Between a contactor's magnet base and its front cover, this part carries ten screw terminals and guides the sliding contact carrier. From the middle of the back (x across, y up, z out), the terminals sit at x = 0, ±8.6 and ±17.2, y = ±16.5 (±17.4 at x = 17.2), each a pad 7.2 wide and 1.6 thick on z = 41.4 with a collar 4.6 in diameter and 1.4 long behind it; the carrier, 9.6 x 7.2, slides 3.1 along x at z = 48.2, and its arm, 6.8 wide, reaches back to the magnet, whose front is at z = 28.5, between x = 12.7 and 19.8. The magnet's coil, 24 wide, stands further forward, to z = 36 between x = -14.4 and 3.8, and the tags of its leads reach z = 39.4 at x = 7, y = ±3. The base meets it at z = 34 with tabs 6.6 wide at y = ±7.5, the cover at z = 55.8 with tabs 16.6 wide, all 1 thick and 10.4 long; coil leads 2 x 0.3 pass at x = 18.5, y = ±8.45; poles need 10 mm creepage, and each terminal takes 50 N of wire pull and 0.7 N m.

A flame-rated, glass-filled PA6 moulding insulates, stays stiff when warm and forms every wall at once; two slides shape its side faces.

A 1.5 mm deck carries the terminals in 7.4 mm bays. The partitions are 1.2 mm thick at the deck, run out as fins between the wires, and turn along the carrier as 1.1 mm screens, so the path from pole to pole is longer than the wall is thick.

Each collar is pressed between four flats 4.5 mm apart, a 0.1 mm interference. A sill 1.5 mm high stands at the pad's outer edge. Wire pull bears on it with 50 / (7.2 x 1.5) = 4.6 MPa, and it takes the screw's torque together with the bay walls.

The guideway leaves the carrier 0.1 mm per side. Funnels in the deck lead the coil leads through. Recesses take the tabs flush, with barbs that bend them 0.6 mm. Feet under the deck keep the magnet in its seat.

The part in FreeCAD (millimetres):

```python
"""Contact housing."""

import math

import FreeCAD as App
import Part
from FreeCAD import Vector

WIDTH, HEIGHT, DEPTH = 45, 58, 57
BODY_Y, COVER_Y, FIN_Y = 22.2, 22.8, 25.7
SEAM_Z = 34
COVER_T = 1.2
SIDE, RIM_Z = WIDTH / 2, DEPTH - COVER_T
WALL, RIB, CORNER = 1.5, 1.2, 0.6
PLAY, SLACK, DRAFT = 0.2, 0.1, 0.6
PRESS = 0.1
BOTH = (1, -1)
COVER_TAB_W = 16.6
TAB_T, TAB_L, TAB_BAR = 1, 10.4, 1.6
BARB_W, BARB_H, BARB_L = 3, 0.7, 1.8
BASE_TAB_Y, BASE_TAB_W, COVER_BARB_Y = 7.5, 6.6, 4.5
RECESS_X = SIDE - TAB_T - PLAY / 2
LINING_X = RECESS_X - TAB_T
PITCH = 8.6
ROW = 16.5
COIL_ROW = 17.4
BAYS = [PITCH * i for i in range(-2, 3)]
POLES, COIL_X, BAY = BAYS[:4], BAYS[4], PITCH - RIB
TERMINALS = [(x, s * (COIL_ROW if x == COIL_X else ROW)) for s in BOTH for x in BAYS]
DECK_Z = 41.4
LINING_Y = 11.7
CELL_Y = 13
STRAP_T = 1.6
PAD_OUT = 3.7
SEAT_CHAMFER = 0.3
STRAP_Z = DECK_Z + STRAP_T
THREAD = 3
STROKE, OVERTRAVEL = 3.1, 1.1  # the play of the guides takes up to 0.25 of the overtravel
BLADE_X, BLADE_W = -3, 3.6
TIP_Y = 9.5
TIP_Z = 48.2
TIP_T = 0.6
BLADE_REACH = ROW - TIP_Y
BRIDGE_T = 0.8
BRIDGE_X = BLADE_X + STRAP_T + 2 * TIP_T + STROKE - OVERTRAVEL
SPRING_X, SPRING_L = BRIDGE_X + BRIDGE_T, 4
SCREEN_T, SCREEN_LAP = 1.1, 1  # a screen reaches so far past its pole's spring window, contacts open
CARRIER_Y, CARRIER_H, ARM_Y, ARM_T = 4.8, 7.2, 3.4, 4
GUIDE_Y = CARRIER_Y + PLAY / 2
GUIDE_REAR, GUIDE_FRONT = TIP_Z - (CARRIER_H + PLAY) / 2, TIP_Z + (CARRIER_H + PLAY) / 2
MAGNET_Z = 23
CORE_X = -19.9
STACK = 11
YOKE = 5.5
LEG = 11.8
POLE_X = CORE_X + YOKE + LEG
ARMATURE_X = POLE_X + STROKE + LEG + YOKE
CORE_FRONT = MAGNET_Z + STACK / 2
RAMP_ANGLE = 20
CORE_FOOT, ARMATURE_FOOT = (-13, -6), (1, 9)
ARM_X = ARMATURE_X - ARM_T / 2
LEAD_T = 0.3
TONGUE_X, TONGUE_W = 18.5, 2  # the end of a lead, which is soldered to the blade of its coil terminal
TONGUE_Y = COIL_ROW - BLADE_REACH - (BLADE_W + LEAD_T) / 2


def span(middle, size):
    return middle - size / 2, middle + size / 2


def prism(points, along):
    """Extrudes a polygon."""
    return Part.Face(Part.makePolygon(points + points[:1])).extrude(along)


def outline(x, y, z, inset=0, radius=0):
    """A rectangle over the spans x and y at height z, moved inward by the inset."""
    gap = radius or inset
    x0, x1 = min(x) + gap, max(x) - gap
    y0, y1 = min(y) + gap, max(y) - gap
    corners = [Vector(x1, y1, z), Vector(x0, y1, z), Vector(x0, y0, z), Vector(x1, y0, z)]
    if not radius:
        return Part.makePolygon(corners + corners[:1])
    arcs = [Part.makeCircle(radius - inset, corner, Vector(0, 0, 1), 90 * i, 90 * i + 90)
            for i, corner in enumerate(corners)]
    edges = []
    for i, arc in enumerate(arcs):
        edges += [Part.makeLine(arcs[i - 1].Vertexes[-1].Point, arc.Vertexes[0].Point), arc]
    return Part.Wire(edges)


def block(x, y, z, angle=DRAFT, radius=0):
    """A wall or rib over the spans x and y, which narrows from its root z[0] to z[1]."""
    root = outline(x, y, z[0], 0, radius)
    if not angle:
        return Part.Face(root).extrude(Vector(0, 0, z[1] - z[0]))
    inset = abs(z[1] - z[0]) * math.tan(math.radians(angle))
    return Part.makeLoft([root, outline(x, y, z[1], inset, radius)], True, True)


def pocket(x, y, z, angle=DRAFT, radius=0):
    """A pocket over the spans x and y, which widens from its floor z[0] to z[1]."""
    return block(x, y, z, -angle, radius)


under = DECK_Z - WALL
seat = THREAD + STRAP_T - PRESS

edge = [(FIN_Y - 1.6, SEAM_Z), (FIN_Y - 0.1, SEAM_Z + 2.6), (FIN_Y, DECK_Z), (FIN_Y - 0.2, DEPTH),
        (COVER_Y + PLAY, DEPTH), (COVER_Y + 0.15, RIM_Z)]
fin = edge + [(-y, z) for y, z in reversed(edge)]
housing = prism([Vector(-SIDE, y, z) for y, z in fin], Vector(WIDTH, 0, 0))
nose = [e for e in housing.Edges if e.BoundBox.XLength > SIDE
        and abs(e.CenterOfMass.y) > COVER_Y + 1 and e.CenterOfMass.z > DEPTH - 0.1]
housing = housing.makeFillet(1, nose)
housing = housing.makeFillet(0.4, [e for e in housing.Edges if e.BoundBox.XLength < 1
                                   and abs(e.CenterOfMass.y) > COVER_Y + 1])

# Five bays in front of the deck, and a cell behind it for each screw
pockets = [pocket(span(0, 2 * LINING_X - PLAY), (-CELL_Y, CELL_Y), (under, SEAM_Z), radius=CORNER)]
for x in BAYS:
    pockets.append(pocket(span(x, BAY), span(0, HEIGHT), (DECK_Z, DEPTH)))
    for s in BOTH:
        pockets.append(pocket(span(x, BAY), (s * BODY_Y, s * HEIGHT / 2), (DECK_Z, SEAM_Z)))
        pockets.append(pocket(span(x, BAY), (s * (CELL_Y + RIB), s * (BODY_Y - 1.8)), (under, SEAM_Z), radius=CORNER))
housing = housing.cut(pockets).removeSplitter()

# A terminal's collar is pressed between four flats; a sill takes the screw's torque and covers the live edge
seats, sills = [], []
seat_z = DECK_Z - SEAT_CHAMFER
for x, y in TERMINALS:
    s = y / abs(y)
    seats.append(pocket(span(x, seat), span(y, seat), (seat_z, seat_z - WALL), 0, 1))
    seats.append(pocket(span(x, seat), span(y, seat), (seat_z, DECK_Z), 45, 1))
    sills.append(block(span(x, BAY + PLAY), (y + s * (PAD_OUT + SLACK / 2), s * BODY_Y), (DECK_Z, STRAP_Z - SLACK)))
housing = housing.cut(seats).fuse(sills).removeSplitter()

# Each partition turns along the carrier as a screen, which keeps a pole's spring and arc from the next pole
screens = [block((x + PITCH / 2, x + SPRING_X + SPRING_L + SCREEN_LAP), (s * CARRIER_Y, s * (GUIDE_Y + SCREEN_T)),
                 (DECK_Z, GUIDE_FRONT - PLAY)) for s in BOTH for x in POLES]
housing = housing.fuse(screens).removeSplitter()

# Guideway and rails of the carrier, a slot for its arm and funnels for the coil leads
housing = housing.cut([
    pocket((-LINING_X, LINING_X), (-GUIDE_Y, GUIDE_Y), (GUIDE_REAR, RIM_Z)),
    pocket((ARM_X - STROKE - 3 * PLAY, ARM_X + ARM_T + 2 * PLAY), span(0, 2 * (ARM_Y + PLAY)), (under, GUIDE_REAR), 0),
])
rails = [block((-RECESS_X, RECESS_X), (s * (GUIDE_Y - RIB), s * GUIDE_Y), (DECK_Z, GUIDE_REAR)) for s in BOTH]
funnels = [pocket(span(TONGUE_X, TONGUE_W + 2 * PLAY), (s * (TONGUE_Y - 0.9), s * (TONGUE_Y + LEAD_T / 2)),
                  (DECK_Z, under), RAMP_ANGLE) for s in BOTH]
housing = housing.fuse(rails).removeSplitter().cut(funnels)

# Linings behind the latches; the right one catches the carrier if it is pushed too far right
stop_z = TIP_Z + CARRIER_H / 2 - PLAY
housing = housing.fuse([
    block((-SIDE + 0.5, -LINING_X + 0.1), (-LINING_Y, LINING_Y), (DECK_Z, RIM_Z)),
    block((LINING_X - 0.03, SIDE - 0.5), (-LINING_Y, LINING_Y), (DECK_Z, stop_z)),
]).removeSplitter()
housing = housing.cut(pocket((LINING_X, SIDE + 1), span(0, COVER_TAB_W + PLAY), (stop_z, RIM_Z)))

# Feet that keep cushion, core and armature in their seats, and spigots that enter the base
feet = [block((WALL + PLAY - SIDE, CORE_X + 0.4), span(0, 5), (under, CORE_FRONT + PLAY))]
for s in BOTH:
    for x in (CORE_FOOT, ARMATURE_FOOT):
        feet.append(block(x, (s * CELL_Y, s * (CELL_Y + RIB)), (under, CORE_FRONT + PLAY + SLACK)))
    for side in BOTH:
        feet.append(block((side * COIL_X, side * (SIDE - WALL)), (s * CELL_Y, s * (CELL_Y + RIB)), (under, SEAM_Z - 2)))
housing = housing.fuse(feet).removeSplitter()

# Recesses and barbs for the tabs of base and cover
recesses, barbs = [], []
for side in BOTH:
    x = (side * RECESS_X, side * SIDE)
    recesses.append(pocket(x, span(0, COVER_TAB_W + PLAY), (RIM_Z - TAB_L - 1, RIM_Z), 0))
    for s in BOTH:
        recesses.append(pocket(x, span(s * BASE_TAB_Y, BASE_TAB_W + PLAY), (RIM_Z - TAB_L - 0.5, SEAM_Z), 0))
    for y, root, way in ((BASE_TAB_Y, SEAM_Z, 1), (COVER_BARB_Y, RIM_Z, -1), (-COVER_BARB_Y, RIM_Z, -1)):
        catch = root + way * (TAB_L - TAB_BAR - SLACK)
        crest = side * (RECESS_X + BARB_H)
        barb = [(x[0], catch), (crest, catch), (crest, catch - way * 0.5), (x[0], catch - way * BARB_L)]
        barbs.append(prism([Vector(px, y - BARB_W / 2, pz) for px, pz in barb], Vector(0, BARB_W, 0)))
housing = housing.cut(recesses).fuse(barbs).removeSplitter()

result = housing
Part.show(result)
```
